A right-angle gear motor hangs on its own output shaft, which is held by the roller it drives. What's missing is the piece that stops the gearbox from turning with the shaft. It should hold no position beyond that.

Datum is the shaft axis, x along the motor, y up. The gearbox offers three M3 threads, 4.5 mm deep, at (−9, 9), (−9, −9) and (24, −9), on pads in one plane. The 6 mm shaft comes out through the same plane. Two rubber mounts with M3 studs stand on the conveyor's cheek at (−6, −34) and (12, −34). Their free ends lie 8 mm from the cheek, and the gearbox comes on from the far side.

Stall torque is 0.6 N m in either direction. The motor weighs about 170 g. Indoor use, 600 a year.

All five fixings can share one plane, so a flat plate does it, with no bend to get wrong. The torque reaches the mounts as 0.6 N m / 34 mm = 18 N, little for 2.5 mm stainless sheet. Laser cutting gives the outline and every hole in one step, without a tool to pay for.

The thickness also suits the screws: an M3 x 6 leaves 3.5 mm in the gearbox's 4.5 mm threads and doesn't bottom.

The outline keeps at least 5.5 mm from the fixing holes' centres, which leaves 3.8 mm of metal or more around each 3.4 mm hole. It is 44 mm wide at the gearbox and narrows toward the mounts. The hole for the shaft is 9 mm, 1.5 mm clear all round. The plate never touches the shaft, and the rubber can give way as the motor follows the roller.

CAD program (CadQuery, mm):

```python
"""Motor plate."""

import cadquery as cq

CLEAR = {3: 3.4, 4: 4.3}  # clearance holes by thread
THICK = 2.5
GEARBOX_HOLES = [(-9, 9), (-9, -9), (24, -9)]
BOSS_D = 9
MOTOR_PLATE_EDGE = 5.5
MOUNTS = [(-6, -34), (12, -34)]

(left, top), _, (right, low) = GEARBOX_HOLES
(last, bottom), e = MOUNTS[-1], MOTOR_PLATE_EDGE

result = (
    cq.Workplane("XY")
    .polyline([
        (left - e, top + e),
        (left - e, bottom - e),
        (last + e, bottom - e),
        (right + e, low - e),
        (right + e, low + e),
        (0, top + e),
    ])
    .close()
    .extrude(THICK)
    .edges("|Z")
    .fillet(e)
    .faces(">Z")
    .workplane(origin=(0, 0, 0))
    .hole(BOSS_D)
    .pushPoints(GEARBOX_HOLES + MOUNTS)
    .hole(CLEAR[3])
)
```
